The rover finds its goal by camera in the last metres. This head holds the camera on a fixed post, at a set angle that must survive a hard landing.

Datum: the pivot on the post; x along the pivot, y along the lens, z up the camera's board.
- Post: a round knuckle of 9 mm diameter, from x = -5 to 0, with a 3.4 mm hole. Its face at x = 0 has a groove through the pivot along y, 2.3 mm wide and 1 mm deep. An M3 screw comes from the post's side. Below the knuckle the post is 10 mm wide, x = -5 to 5, and slants toward +y on its way down, by the camera's dip of 33°. Its front is a hollow arc from y = 4.5, z = -0.5 to y = 8.1, z = -15.2. From x = 0 to 5 it is cut away, 0.4 mm clear of a knuckle and neck 9 mm high.
- Camera board: 25 x 24 mm, back face at y = 15, from z = -17.25 to 6.75. Holes at x = ±10.5, z = 4.75 and -7.75, for M2.
- The ribbon's socket stands 2.5 mm or less off the board's back, up to z = -11.75. Solder joints stand up to 1 mm off the rest.
- Camera mass 3 g, landing shock 150 g.

Full sun, up to 50 °C; five a year.

The load is tiny, 0.003 × 150 × 9.81 = 4.4 N; holding the angle is the real task. Friction on one small screw could slip, so a rib 2 mm wide and 0.8 mm high engages the post's groove and fixes the dip.

The head's knuckle fills the other half of the joint, x = 0 to 5, so post and head together are 10 mm wide. A hexagonal pocket 2.5 mm deep traps the nut, and one screwdriver is enough. Where the neck passes the post it keeps 0.4 mm clear.

The neck leads to a plate 26 x 18.5 mm and 2.5 mm thick, with its front at y = 13.5. That leaves 1.5 mm for spacers behind the camera, so no solder joint touches. The plate ends at z = -10.75, 1 mm above the ribbon's socket, which stays free.

I print it in PETG, for the sun, with the camera's face on the bed. That face comes out flat, and the neck grows straight up from it.

The model, in build123d:

```python
"""Camera head."""

from build123d import *

M2_CLEAR, M3_CLEAR = 2.4, 3.4
INSERT_L = 5
FRAME_Z = 13
BRACKET_H = 41
LOWER_TOP = FRAME_Z - BRACKET_H
PIVOT_Y, PIVOT_Z, CAMERA_DIP = 39.5, 23.2, 33
CAMERA_SIZE = (25, 24)
CAMERA_HOLES = (21, 12.5)
CAMERA_DROP = 1.5
HEAD_REACH = 11
HEAD_T = 2.5
HEAD_H = 17.5
POST_W, KNUCKLE_D, MOUNT_GAP = 10, 9, 0.4
POST_FRONT, POST_FLANK_Z = 38, 6
POST_REAR = 25.5
POST_FOOT, POST_FOOT_Y = 12, 18     # the post's leg slants back to its foot
KEY_W = 2
KEY_H = 0.8
CAMERA_SCREWS = [(i * CAMERA_HOLES[0] / 2, j * CAMERA_HOLES[1] / 2 - CAMERA_DROP) for i in (-1, 1) for j in (-1, 1)]


def holes(d, points):
    """Round holes in the open sketch."""
    with Locations(*points):
        Circle(d / 2, mode=Mode.SUBTRACT)


def row(count, pitch):
    return [(k - (count - 1) / 2) * pitch for k in range(count)]


def post_outline():
    """The post from the side, about the pivot, upright as in the rover: a knuckle, a hollow flank and a leg. Turned by CAMERA_DIP, it lies in the head's datum."""
    r = KNUCKLE_D / 2
    front, rear = POST_FRONT - PIVOT_Y, POST_REAR - PIVOT_Y
    heel, toe = (POST_FOOT_Y - PIVOT_Y + y for y in row(2, POST_FOOT))
    flank, floor = POST_FLANK_Z - PIVOT_Z, LOWER_TOP - PIVOT_Z
    chin = Vector(r, 0).rotate(Axis.Z, -40)
    with BuildSketch() as outline:
        with BuildLine():
            Polyline(chin, (0, 0), (-r + 0.2, 0), (-r + 0.2, FRAME_Z - PIVOT_Z), (rear, FRAME_Z - PIVOT_Z),
                     (rear, flank), (heel, floor + INSERT_L), (heel, floor), (toe, floor), (front, flank))
            TangentArc((front, flank), chin, tangent=(0, 1))
        make_face()
        Circle(r)
    return outline.sketch


def neck_outline(grow=0):
    with BuildSketch() as outline:
        Circle(KNUCKLE_D / 2 + grow)
        Rectangle(HEAD_REACH, KNUCKLE_D + 2 * grow, align=(Align.MIN, Align.CENTER))
    return outline.sketch


with BuildPart() as head:
    extrude(Plane.YZ * neck_outline(), POST_W / 2, dir=(1, 0, 0), both=True)
    with BuildSketch(Plane.YZ):
        add(post_outline().rotate(Axis.Z, CAMERA_DIP))
        offset(amount=MOUNT_GAP)
    extrude(amount=-POST_W, mode=Mode.SUBTRACT)
    with BuildSketch(Plane.XZ.offset(-HEAD_REACH)):
        with Locations((0, -CAMERA_DROP)):
            RectangleRounded(CAMERA_SIZE[0] + 1, HEAD_H + 1, 2)
        holes(M2_CLEAR, CAMERA_SCREWS)
    extrude(amount=-HEAD_T)
    Box(2 * KEY_H, KNUCKLE_D - 0.6, KEY_W)
    Cylinder(M3_CLEAR / 2, POST_W, rotation=(0, 90, 0), mode=Mode.SUBTRACT)
    with BuildSketch(Plane.YZ.offset(POST_W / 2)):
        RegularPolygon(5.7 / 2, 6, major_radius=False)      # traps an M3 nut
    extrude(amount=-2.5, mode=Mode.SUBTRACT)

result = head.part
```
